Current enters and leaves the rear circuit board of our rack power system through posts, and this is the low one. Each unit has five. Two pass a rectifier's output, 56 A each, to a flat collector bar. The other three take ring lugs for live and neutral, 36 A each, and for earth.

Take the board's top face as datum. Bar and lugs lie on a flat seat at 11.4 mm. They are held by M5 screws, which reach 7.8 mm below the seat and are tightened to 3 N m.

The board is 1.6 mm thick and has copper on four layers, all of which must share the current. At each place 12 x 12 mm is free. An earthed steel floor lies 4 mm under the board; stay 3 mm away from it. Air around the post reaches about 63 °C. We need 10,000 a year.

The post has to carry 56 A into four copper layers and also hold a screw's torque. It is milled from copper in one piece with its pins, so there is no joint inside it, and then tinned.

Twelve pins, 1.2 mm square, stand round the rim of a 10 mm square block. Their diagonal is 1.7 mm and the plated holes are 1.6 mm, so the corners bite when the post is pressed in. Nobody has to heat a solid copper block to solder it. The pins' section is 12 x 1.44 = 17.3 mm², which gives 56 / 17.3 = 3.2 A/mm². At a mean radius of 4.8 mm they share the 3 N m at 3,000 / (12 x 4.8) = 52 N on average.

Pins 2.4 mm long pass the board by 0.8 mm and stay 3.2 mm from the floor. The M5 thread is 9.5 mm deep, so the screw clamps before it runs out of thread. Its tap drill goes right through the block, between the pins.

The model, in build123d:

```python
"""Short post."""

from build123d import *

UP = (0, 0, 1)
DOWN = (0, 0, -1)
PITCH = {2.5: 0.45, 3: 0.5, 4: 0.7, 5: 0.8}
TAP_DRILL = {d: d - pitch for d, pitch in PITCH.items()}
BOARD_T = 1.6
BOARD_Z = 5
BOARD_TOP = BOARD_Z + BOARD_T
BAR_T = 3
NEGATIVE_Z = 15
BUS_POST_W, BUS_PIN_W, BUS_PIN_L, BUS_PIN_FIELD = 10, 1.2, 2.4, (2.7, 4, 4)
BUS_THREAD, BUS_TAPPED, BUS_DRILLED = 5, 9.5, 14


def span(middle, size):
    return middle - size / 2, middle + size / 2


def pin_field(at, pitch, columns, rows=1):
    """A connector's pins about its middle, column by column."""
    return [(at[0] + (i - (columns - 1) / 2) * pitch, at[1] + (j - (rows - 1) / 2) * pitch) for i in range(columns) for j in range(rows)]


def seat(at, way=UP):
    """The place of a round piece whose own z points along way."""
    return Plane(origin=at, z_dir=way).location


def block(xs, ys, zs, mode=Mode.ADD):
    with Locations(tuple(min(pair) for pair in (xs, ys, zs))):
        Box(*(abs(b - a) for a, b in (xs, ys, zs)), align=Align.MIN, mode=mode)


def rod(points, way, d, length, mode=Mode.ADD):
    with Locations(*(seat(at, way) for at in points)):
        Cylinder(d / 2, length, align=(Align.CENTER, Align.CENTER, Align.MIN), mode=mode)


def bore(points, way, d, length):
    rod(points, way, d, length, Mode.SUBTRACT)


def post_pins(*posts):
    """Twelve round the rim of each post."""
    return [(x + u, y + v) for x, y in posts for u, v in pin_field((0, 0), *BUS_PIN_FIELD) if max(abs(u), abs(v)) > BUS_PIN_FIELD[0]]


bar_z = NEGATIVE_Z

high = bar_z + BAR_T - BOARD_TOP
with BuildPart() as post:
    block(span(0, BUS_POST_W), span(0, BUS_POST_W), (0, high))
    with BuildSketch(), Locations(*post_pins((0, 0))):
        Rectangle(BUS_PIN_W, BUS_PIN_W)
    extrude(amount=-BUS_PIN_L)
    bore([(0, 0, high)], DOWN, BUS_THREAD, BUS_TAPPED)
    bore([(0, 0, high)], DOWN, TAP_DRILL[BUS_THREAD], BUS_DRILLED)

result = post.part
```
